Please design the upper housing of a micro servo: it covers the gears and carries the servo on its bracket. Translucent, indoors, 100,000 a year. All mm; z from the servo's underside, x from mid-body toward the lead.

- Middle housing: meets at z 17.2, rim 22.4×12.0; 1.185 dowels, 1.1 high, at (10.2, 2.7) and (−10.2, −2.7); lips 0.5 high inside the long walls.
- Four 1.0 screws from below at (±9.9, ±4.65), tips at z 20.7 (lead end) and 19.85.
- Bracket face z 17.2, 2 mm screws at x ±13.75.
- Fixed pin 0.985, x −0.57, top z 27.5, 35 N sideways at stall. Gears on it: 9.1 across to z 22.3, 2.9 to 25.25.
- Output, x 4.85: 9.1 across to z 25.15. Its bush, 6.25 with a 7.0 flange inside, fills the roof from z 27.2 to 28.3; 53 N.
- Arm's hub turns above z 29.5.

The cover must hold two shafts true and still show the gears, so it is injection moulded in clear ABS. Only the last wheel and its pinion stand high. The roof therefore stays at z 24.5, and a two-lobed turret with 0.9 mm walls rises round those two.

The pin's upper seat is a 2.4 mm bridge across the small lobe. It bears 35 / (1.0 × 1.7) = 21 MPa at stall, which ABS takes briefly; creep needs a test. The seats of pin and bush are moulded small and reamed together.

One dowel gets a round hole. The other gets a slot 0.3 mm longer, so shrinkage can't jam the cover. The screws form their threads in 0.8 mm pilots, 4 mm deep, past the longest tip. The tabs are 2.7 mm thick with 2.0 mm holes, slotted 1.1 mm wide to the ends.

The part in FreeCAD (millimetres):

```python
"""Top cover. stock: left on the diameter of each seat, for the reamer."""

import FreeCAD as App
import Part
from FreeCAD import Vector
from math import atan2, degrees, radians, sqrt, tan

LENGTH = 22.3  # at the roof
WIDTH = 11.9  # at the roof
DRAFT = 0.5
WALL = 1.05
DECK = 1.2  # gear deck and roof
CORNER_R, GEAR_ROOM_R = 0.4, 0.2
LOW_SEAM, HIGH_SEAM, ROOF = 7.9, 17.2, 24.5
PLAY = 0.05  # between mouldings, and end float of each gear
EDGE = 0.1  # lead-in on small metal pieces
MESH_4 = (0.25, (9, 0.35), (34, -0.25))  # module, then teeth and shift of pinion and wheel
CENTRE_EXTRA = 0.02  # added to each centre distance; a pair of teeth stays in touch up to 0.07 more


def centres(mesh):
    module, pinion, wheel = mesh
    return module * sum(teeth / 2 + shift for teeth, shift in (pinion, wheel)) + CENTRE_EXTRA


OUTPUT_X = 4.85
PIN_X = OUTPUT_X - centres(MESH_4)
THIRD_Z, THIRD_FACE = 20.7, 1.6
THIRD_PINION = 2.95
PIN_BORE = 1.0  # in the first and third gear, and in the top cover
PIN_LENGTH = 13.5
PIN_Z = 14.0
PIN_DRILL_D, PIN_RELIEF = 0.9, 0.6  # the drilled hole runs on past the reamer
PIN_FLOAT = 0.1  # above the pin, which is pressed in to the end of its seat
PIN_BRIDGE = 2.4  # its upper seat
PIN_GUIDE_Z = THIRD_Z + THIRD_FACE + THIRD_PINION + 2 * PLAY
PIN_GUIDE_DEPTH = PIN_Z + PIN_LENGTH + PIN_FLOAT - PIN_GUIDE_Z
CAP_D, CAP_TOP, CAP_EDGE_R = 2.1, 29.0, 0.25  # over the pin, on the turret
TURRET_TOP, TURRET_PLATE, TURRET_WALL = 28.3, 1.1, 0.9
LOBE_R, SMALL_LOBE_R = 5.6, 2.7
NOTCH_R = 0.005  # between the lobes, at the foot of the draft
TURRET_EDGE_R = 0.2
BUSH_SEAT_D = 6.2
TAB_SPAN, TAB_WIDTH, TAB_THICK = 31.2, 11.8, 2.7
TAB_DRAFT, TAB_CORNER_R, TAB_EDGE_R = 3, 0.7, 0.4
TAB_HOLE_D, TAB_HOLE_PITCH, TAB_SLOT = 2.0, 27.5, 1.1
SCREW_X, SCREW_Y = 9.9, 4.65
SCREW_HOLE_D, PILOT_D, PILOT_DEPTH = 1.1, 0.8, 4.0
PILOT_POST_R = 1.3
SCREWS = [(x, y) for x in (SCREW_X, -SCREW_X) for y in (-SCREW_Y, SCREW_Y)]
DOWEL_D, DOWEL_HEIGHT, DOWEL_POST_R = 1.2, 1.1, 1.2
DOWEL_X, DOWEL_Y = 10.2, 2.7
DOWEL_SLOT = 0.3  # the hole at the motor end is so much longer, in line with the other, for the mouldings' shrinkage
DOWELS = [(DOWEL_X, DOWEL_Y), (-DOWEL_X, -DOWEL_Y)]
UP = Vector(0, 0, 1)


def spread(z):
    """How far the draft has carried the case's walls outward at height z; they are widest at the lower seam."""
    return (ROOF - LOW_SEAM - abs(z - LOW_SEAM)) * tan(radians(DRAFT))


def inner_half_length(z):
    return LENGTH / 2 + spread(z) - WALL


def inner_half_width(z):
    return WIDTH / 2 + spread(z) - WALL


def rounded_rectangle(length, width, radius, z):
    x, y = length / 2, width / 2
    r, i = radius, radius * (1 - sqrt(0.5))
    points = [Vector(px, py, z) for px, py in (
        (-x + r, -y), (x - r, -y), (x - i, -y + i),
        (x, -y + r), (x, y - r), (x - i, y - i),
        (x - r, y), (-x + r, y), (-x + i, y - i),
        (-x, y - r), (-x, -y + r), (-x + i, -y + i),
    )]
    edges = []
    for n in range(0, 12, 3):
        edges.append(Part.LineSegment(points[n], points[n + 1]).toShape())
        edges.append(Part.Arc(points[n + 1], points[n + 2], points[(n + 3) % 12]).toShape())
    return Part.Wire(edges)


def slot_outline(length, radius, z):
    """A slot along x, round the origin; length is between the centres of its ends."""
    a, r = length / 2, radius
    return Part.Wire([
        Part.LineSegment(Vector(-a, -r, z), Vector(a, -r, z)).toShape(),
        Part.Arc(Vector(a, -r, z), Vector(a + r, 0, z), Vector(a, r, z)).toShape(),
        Part.LineSegment(Vector(a, r, z), Vector(-a, r, z)).toShape(),
        Part.Arc(Vector(-a, r, z), Vector(-a - r, 0, z), Vector(-a, -r, z)).toShape(),
    ])


def room_rectangle(z):
    x, y = inner_half_length(z), inner_half_width(z)
    return Part.makePolygon([Vector(-x, -y, z), Vector(x, -y, z), Vector(x, y, z), Vector(-x, y, z), Vector(-x, -y, z)])


def turret_outline(z, inset, draft):
    """Two lobes; the draft takes from their radii and adds to the radius of the notches between them."""
    lobe_r, small_r = LOBE_R - inset, SMALL_LOBE_R - inset
    a, b = lobe_r + NOTCH_R, small_r + NOTCH_R
    gap = OUTPUT_X - PIN_X
    along = (gap**2 + b**2 - a**2) / (2 * gap)
    notch = Vector(PIN_X + along, sqrt(b**2 - along**2), z)
    to_lobe = (Vector(OUTPUT_X, 0, z) - notch).normalize()
    to_small = (Vector(PIN_X, 0, z) - notch).normalize()
    between = (to_lobe + to_small).normalize()
    upper = [notch + direction * (NOTCH_R + draft) for direction in (to_lobe, between, to_small)]
    lower = [Vector(p.x, -p.y, p.z) for p in upper]
    return Part.Wire([
        Part.Arc(lower[0], Vector(OUTPUT_X + lobe_r - draft, 0, z), upper[0]).toShape(),
        Part.Arc(upper[0], upper[1], upper[2]).toShape(),
        Part.Arc(upper[2], Vector(PIN_X - small_r + draft, 0, z), lower[2]).toShape(),
        Part.Arc(lower[2], lower[1], lower[0]).toShape(),
    ])


def drafted(bottom, top):
    return Part.makeLoft([bottom, top], True, True)


def round_top(shape, z, radius):
    return shape.makeFillet(radius, [e for e in shape.Edges if abs(e.CenterOfMass.z - z) < 1e-4])


def turret(z, top, inset, radius):
    outline = turret_outline(z, inset, 0.0)
    top_outline = turret_outline(top, inset, (top - z) * tan(radians(DRAFT)))
    return round_top(drafted(outline, top_outline), top, radius)


def gear_room(z, top, radius):
    """The inside of the case, less its four corner posts and those for dowels."""
    room = drafted(room_rectangle(z), room_rectangle(top))
    posts = [(x, y, PILOT_POST_R) for x, y in SCREWS] + [(x, y, DOWEL_POST_R) for x, y in DOWELS]
    for x, y, post_r in posts:
        foot = Vector(x, y, z)
        post = Part.makeCone(post_r, post_r + (top - z) * tan(radians(DRAFT)), top - z, foot)
        post.rotate(foot, UP, degrees(atan2(y, x)))  # its seam faces the wall
        room = room.cut(post)
    return round_top(room.removeSplitter(), top, radius)


def countersunk_hole(x, y, z, radius, mouth_r, depth):
    """A hole that goes up from z, with a lead-in of 60 degrees."""
    mouth = Vector(x, y, z)
    hole = Part.makeCylinder(radius, depth, mouth)
    return hole.fuse(Part.makeCone(mouth_r, 0, mouth_r / tan(radians(30)), mouth))


stock = 0.0

# Gear box, mounting tabs, two-lobed turret and pin cap
case = drafted(
    rounded_rectangle(LENGTH + 2 * spread(HIGH_SEAM), WIDTH + 2 * spread(HIGH_SEAM), CORNER_R, HIGH_SEAM),
    rounded_rectangle(LENGTH, WIDTH, CORNER_R - spread(HIGH_SEAM), ROOF),
)
tab_inset = TAB_THICK * tan(radians(TAB_DRAFT))
tabs = drafted(
    rounded_rectangle(TAB_SPAN, TAB_WIDTH, TAB_CORNER_R, HIGH_SEAM),
    rounded_rectangle(TAB_SPAN - 2 * tab_inset, TAB_WIDTH - 2 * tab_inset, TAB_CORNER_R - tab_inset, HIGH_SEAM + TAB_THICK),
)
tabs = round_top(tabs, HIGH_SEAM + TAB_THICK, TAB_EDGE_R)
cap = Part.makeCylinder(CAP_D / 2, CAP_TOP - TURRET_TOP, Vector(PIN_X, 0, TURRET_TOP))
cap = round_top(cap, CAP_TOP, CAP_EDGE_R)
cover = case.fuse(tabs).fuse(turret(ROOF, TURRET_TOP, 0.0, TURRET_EDGE_R)).fuse(cap).removeSplitter()

# Room for the gears
cover = cover.cut(gear_room(HIGH_SEAM, ROOF - DECK, GEAR_ROOM_R))
cover = cover.cut(turret(ROOF - 2 * DECK, TURRET_TOP - TURRET_PLATE, TURRET_WALL, GEAR_ROOM_R))

# Upper seat of the gear pin: a bridge across the small lobe, with a lead-in
bridge_width = 2 * SMALL_LOBE_R - 1.5 * TURRET_WALL
bridge = Part.makeBox(
    PIN_BRIDGE, bridge_width, TURRET_TOP - TURRET_PLATE - PIN_GUIDE_Z,
    Vector(PIN_X - PIN_BRIDGE / 2, -bridge_width / 2, PIN_GUIDE_Z),
)
cover = cover.fuse(bridge).removeSplitter()
cover = cover.cut(countersunk_hole(
    PIN_X, 0, PIN_GUIDE_Z, max(PIN_BORE - stock, PIN_DRILL_D) / 2, PIN_BORE / 2 + 2 * EDGE, PIN_GUIDE_DEPTH
))
cover = cover.cut(Part.makeCylinder(PIN_DRILL_D / 2, PIN_GUIDE_DEPTH + PIN_RELIEF, Vector(PIN_X, 0, PIN_GUIDE_Z)))

# A hole for the dowel at the output end and a slot for the other, each with a lead-in
cover = cover.cut(countersunk_hole(
    DOWEL_X, DOWEL_Y, HIGH_SEAM, DOWEL_D / 2, DOWEL_D / 2 + EDGE, DOWEL_HEIGHT + 3 * EDGE
))
for width, depth, taper in ((DOWEL_D, DOWEL_HEIGHT + 3 * EDGE, 0), (DOWEL_D + 2 * EDGE, 3 * EDGE, 30)):
    slot = drafted(
        slot_outline(DOWEL_SLOT, width / 2, HIGH_SEAM),
        slot_outline(DOWEL_SLOT, width / 2 - depth * tan(radians(taper)), HIGH_SEAM + depth),
    )
    slot.rotate(Vector(0, 0, 0), UP, degrees(atan2(DOWEL_Y, DOWEL_X)))
    slot.translate(Vector(DOWELS[1][0], DOWELS[1][1], 0))
    cover = cover.cut(slot)

# Seat of the output bush
cover = cover.cut(Part.makeCylinder(
    (BUSH_SEAT_D - stock) / 2, TURRET_PLATE, Vector(OUTPUT_X, 0, TURRET_TOP - TURRET_PLATE)
))

# Pilots in which the case screws form their threads
for x, y in SCREWS:
    cover = cover.cut(countersunk_hole(x, y, HIGH_SEAM, PILOT_D / 2, SCREW_HOLE_D / 2, PILOT_DEPTH))

# Mounting holes, slotted to the tips
hole = Part.makeCylinder(TAB_HOLE_D / 2, TAB_THICK, Vector(TAB_HOLE_PITCH / 2, 0, HIGH_SEAM))
hole = hole.fuse(Part.makeBox(
    TAB_SPAN - TAB_HOLE_PITCH, TAB_SLOT, TAB_THICK, Vector(TAB_HOLE_PITCH / 2, -TAB_SLOT / 2, HIGH_SEAM)
))
for angle in (0, 180):
    cover = cover.cut(hole.rotated(Vector(0, 0, 0), UP, angle))

result = cover.removeSplitter()
Part.show(result)
```
